This is the bottom of a milking cup, where milk leaves and pulsing air enters. Datum: its lower face, on the cup's axis.

- Below: a plastic foot with a 29.8 mm spigot, 7.6 mm high, held by a 3 mm cross pin at z 4. A cord pulls the foot down with 123 N.
- Above: a plastic shell with an M36 x 1.5 male thread from z 43.5, an O-ring (33 x 2) above it, and a shoulder that seats at z 54.
- Inside: a rubber liner's tail, 16 mm in diameter, ends at z 24. Milk comes through it; pulsing air works round it. The two must not mix.
- Side: a 14 mm milk tube at z 17 and an 8 mm air tube at z 35, both on one side.

Vacuum reaches 45 kPa. Milk, hot acid and alkali run through it. 1,200 a year.

The cord takes up the middle of the foot, so milk can't leave downward and has to turn out sideways. Everything else is round, so the base is turned from bar, 40 mm in diameter and 54 mm high, and the ports are drilled on a mill. It is 316 because milk and acid wash stand in it.

From below, a 30 mm socket takes the foot. A 3.5 mm floor closes it off from an 11 mm milk chamber, which opens sideways by a 10 mm hole. Above that, the liner's 16 mm tail is squeezed into a 15.4 mm seat, which parts milk from air. The 27 mm room round the tail gets the pulse through a 5 mm hole.

Then come the M36 x 1.5 thread and a plain 37 mm bore for the O-ring, so that the ring never rubs on thread. Both ports have counterbores that locate the tubes for welding.

The model, in FreeCAD:

```python
"""Cup base. Milk leaves through the side, below the liner; the pulse enters the room round the liner's tail.

The lower face lies on z = 12, so each z here is 12 more than in the brief.
"""

import FreeCAD as App
import Part
from FreeCAD import Vector

XN = Vector(-1, 0, 0)
YP = Vector(0, 1, 0)
UP = Vector(0, 0, 1)
CUP_BASE_Z = 12
SHELL_Z = (66, 182)
MILK_PORT_Z = 29
PULSE_PORT_Z = 47
CUP_THREAD = (36, 1.5)
CUP_BASE = [(0, 20), (15, 20), (15, 12.5), (15.5, CUP_BASE_Z), (20, CUP_BASE_Z), (20, SHELL_Z[0]), (18.8, SHELL_Z[0]), (18.5, 65.5), (18.5, 62.5), (CUP_THREAD[0] / 2, 62), (CUP_THREAD[0] / 2, 51.5),
            (13.5, 51.5), (13.5, 41), (8.5, 41), (7.7, 40), (7.7, 36), (5.5, 36), (5.5, 23.5), (0, 23.5)]
CUP_PIN = (3, 40, 16)
MILK_NIPPLE, PULSE_NIPPLE = (14, 1.5, 12, 42), (8, 1, 15, 42)  # diameter, wall, and its ends from the cup's axis


def bore(shape, point, way, d, depth):
    return shape.cut(Part.makeCylinder(d / 2, depth, Vector(*point), way))


def turned(profile):
    """Revolves (radius, z) corners about z."""
    points = [Vector(r, 0, z) for r, z in profile]
    face = Part.Face(Part.makePolygon(points + points[:1]))
    return face.revolve(Vector(0, 0, 0), UP, 360)


part = turned(CUP_BASE)
# the pin's bore runs 1 mm past the wall at each end
part = bore(part, (0, -CUP_PIN[1] / 2 - 1, CUP_PIN[2]), YP, CUP_PIN[0], CUP_PIN[1] + 2)
part = bore(part, (-MILK_NIPPLE[2], 0, MILK_PORT_Z), XN, MILK_NIPPLE[0], 10)
part = bore(part, (0, 0, MILK_PORT_Z), XN, 10, 20)
part = bore(part, (-PULSE_NIPPLE[2], 0, PULSE_PORT_Z), XN, PULSE_NIPPLE[0], 10)
part = bore(part, (-11, 0, PULSE_PORT_Z), XN, 5, 10)

result = part.removeSplitter()
Part.show(result)
```
